- Holds one motor in the arm of a small quadcopter, damps its vibration and serves as the landing foot.
- Datum: the floor, on the motor's axis.
- Motor: a smooth can 8.5 mm across and 20 mm long, its lower end 5 mm above the floor, with terminals on that end.
- Arm: a ring with a 10.5 mm hole, 14 mm across outside and 1.5 mm thick, its underside at 18.5 mm.
- Leads: two 0.7 mm wires leave the motor's lower end toward the craft's centre and climb to the arm's underside. Their plug, 3.2 x 4.25 mm, must pass through when a motor is fitted.
- Loads: 15 N upward from the floor in a hard landing; 3 N of upward pull from the motor. Speed up to 30,000 rpm.
- The pilot must be able to change the motor with simple tools.
- Quantity: 12,000 a year plus spares.

One soft part can be spring, clamp and foot, so I mould it in TPU; 12,000 a year pays for the tool. The 8.3 mm bore stretches over the 8.5 mm can and holds it by friction. A ledge at 5 mm stops the can and leaves room for the terminals below.

A groove 1.4 mm wide nips the 1.5 mm ring between a 15 mm flange and a 12 mm bead. With the can inside, the bead can't fold inward and slip through. A 15 N landing presses on the 27 mm² of bead under the ring, 0.6 MPa.

The lead window is 3.6 x 4.8 mm, enough for the plug. A 1.8 mm slit above it takes both wires side by side and ends below the bead, which stays whole. A 3 mm hole in the floor admits a rod to push the motor out. The mould parts through the axis, and one half forms the window and slit.

The model, in CadQuery:

```python
"""Motor cup. The leads leave by the window and lie in the slit, both on the -x side."""

import cadquery as cq

PLATE = 1.5
ARM_PLATE_Z = 18.5
LEAD_IN = 0.3
MOTOR_Z = 5
CUP_D, CUP_BORE = 10, 8.3  # squeezes the 8.5 mm can
FOOT_D, FOOT_TOP, FOOT_R = 9.2, 3.8, 1.8
CUP_STEP = 5.2
CUP_FLOOR, FOOT_BORE = 1, 7.2
PUSH_HOLE = 3  # for a rod that pushes a worn motor out
GROOVE_D, GROOVE_NIP = 10.3, 0.1  # the motor swells the groove out to the ring, and the bead nips the plate
FLANGE_D, FLANGE_LIP, FLANGE_HEIGHT = 15, 0.6, 3.3
FLANGE_TOP_D = 9.6
BEAD_D, BEAD_HEIGHT = 12, 1.6  # under the ring
LEAD_WINDOW, LEAD_WINDOW_Z = (3.6, 4.8), 3.7  # passes the motor's plug
LEAD_SLIT, LEAD_SLIT_TOP = 1.8, 16.4


def cup_bore_profile():
    """The cup's hollow, from the hole in its floor to its mouth, as (radius, z)."""
    top = ARM_PLATE_Z + PLATE + FLANGE_HEIGHT
    return [(PUSH_HOLE / 2, 0), (PUSH_HOLE / 2, CUP_FLOOR), (FOOT_BORE / 2 - 0.1, CUP_FLOOR), (FOOT_BORE / 2, MOTOR_Z),
            (CUP_BORE / 2, MOTOR_Z), (CUP_BORE / 2, top - LEAD_IN), (CUP_BORE / 2 + LEAD_IN, top)]


under, over, bore = ARM_PLATE_Z + GROOVE_NIP, ARM_PLATE_Z + PLATE, cup_bore_profile()
crown, lip = (FLANGE_TOP_D / 2, bore[-1][1]), (FLANGE_D / 2, over + FLANGE_LIP)
cup = (
    cq.Workplane("XZ")
    .polyline([crown, *bore[::-1], (FOOT_D / 2, 0), (FOOT_D / 2, FOOT_TOP), (CUP_D / 2, CUP_STEP),
               (CUP_D / 2, under - BEAD_HEIGHT), (BEAD_D / 2, under - FLANGE_LIP), (BEAD_D / 2, under),
               (GROOVE_D / 2, under), (GROOVE_D / 2, over), (FLANGE_D / 2, over), lip])
    .radiusArc(crown, -FLANGE_D / 2)
    .close()
    .revolve(360, (0, 0, 0), (0, 1, 0))
    .faces("<Z").edges(cq.selectors.RadiusNthSelector(-1)).fillet(FOOT_R)
)
window = (
    cq.Workplane("YZ", origin=(0, 0, LEAD_WINDOW_Z))
    .rect(*LEAD_WINDOW)
    .extrude(-CUP_D)
    .edges("|X").fillet(0.8)
)
slit = (
    cq.Workplane("YZ", origin=(0, 0, (LEAD_WINDOW_Z + LEAD_SLIT_TOP) / 2))
    .slot2D(LEAD_SLIT_TOP - LEAD_WINDOW_Z, LEAD_SLIT, 90)
    .extrude(-CUP_D)
)

result = cup.cut(window.union(slit))
```
